Job: close the rear of a chest of drawers and keep it square when someone shoves its top sideways with 200 N.

Take the datum at floor level on the chest's centreline. The carcass is 800 wide and runs from z 140 to 900. What you can fix to, all flush at the rear: side walls centred at x ±392.5, a bottom panel centred at z 147.5, and a rail centred at z 855. All three are 15 mm MDF.

Four M6 bolts enter the rail through this part at x ±270 and ±320, z 855. A removable board drops in behind the carcass, down to z 888, and must not touch this part. Screws into the room's wall at x ±320, z 795 are driven from inside the chest, with the screwdriver passing through this part.

It faces the room's wall, indoors. 2,000 a year.

A thin sheet in shear is enough to hold a carcass square, so this is 3 mm HDF, bought white and routed to a rectangle of 796 x 744. It starts at z 142 and ends at z 886, 2 mm below the removable board. It stays 2 mm inside the carcass at each side, so its edges don't show from the front. From the side the bare 3 mm edge can be seen, as the sheet lies behind the carcass.

Sixteen 3 x 15 screws hold it: four into each wall, four into the bottom and four into the rail. A 200 N shove puts 200 / 4 = 50 N on each rail screw. The holes are countersunk so that the heads lie flush.

The M6 bolts pass through 7.5 mm holes. Two 25 mm holes at z 795 let a screwdriver through to the wall screws. One routing pass makes all the holes and the outline, from one face.

The part in CadQuery (millimetres):

```python
"""Back. Origin: the middle of its lower edge, on the face against the carcass, 142 above the floor."""

import cadquery as cq

WIDTH = 800
HEIGHT = 760
BASE_H = 140
PANEL = 15
SHEET = 3  # the back's thickness
TOP_Z = BASE_H + HEIGHT
SIDE_X = (WIDTH - PANEL) / 2
RAIL_H = 60
BACK_W, BACK_H, BACK_Z = WIDTH - 4, HEIGHT - 16, BASE_H + 2
BACK_XS, BACK_ZS = (-240, -80, 80, 240), (240, 420, 600, 780)  # the back's screws
SCREW_PLAY = 0.5  # of a wood screw in its clearance hole
BACK_SCREW_D = 3
TEE_D = 7.5
REAR_RAIL_Z = TOP_Z - PANEL - RAIL_H / 2
BRACKET_X = 270
STRAP_X = 320
STRAP_DROP = 60
ACCESS_D = 25  # hole in the back: with the upper drawer out, a screwdriver reaches the wall screw through it
ANCHOR_Z = REAR_RAIL_Z - STRAP_DROP
HANDS = (-1, 1)  # left, right
INSERT_XS = (-BRACKET_X, BRACKET_X, -STRAP_X, STRAP_X)
BACK_SCREWS = [(hand * SIDE_X, z) for hand in HANDS for z in BACK_ZS] + [(x, z) for x in BACK_XS for z in (BASE_H + PANEL / 2, REAR_RAIL_Z)]

# the rear face's local axes are (z, x)
back = (
    cq.Workplane("XY")
    .box(BACK_W, SHEET, BACK_H, centered=(True, False, False))
    .copyWorkplane(cq.Workplane("ZX", origin=(0, SHEET, 0)))
    .pushPoints([(REAR_RAIL_Z - BACK_Z, x) for x in INSERT_XS])
    .hole(TEE_D)
    .pushPoints([(ANCHOR_Z - BACK_Z, hand * STRAP_X) for hand in HANDS])
    .hole(ACCESS_D)
    .pushPoints([(z - BACK_Z, x) for x, z in BACK_SCREWS])
    .cskHole(BACK_SCREW_D + SCREW_PLAY, 2 * BACK_SCREW_D, 90)
)

result = back
```
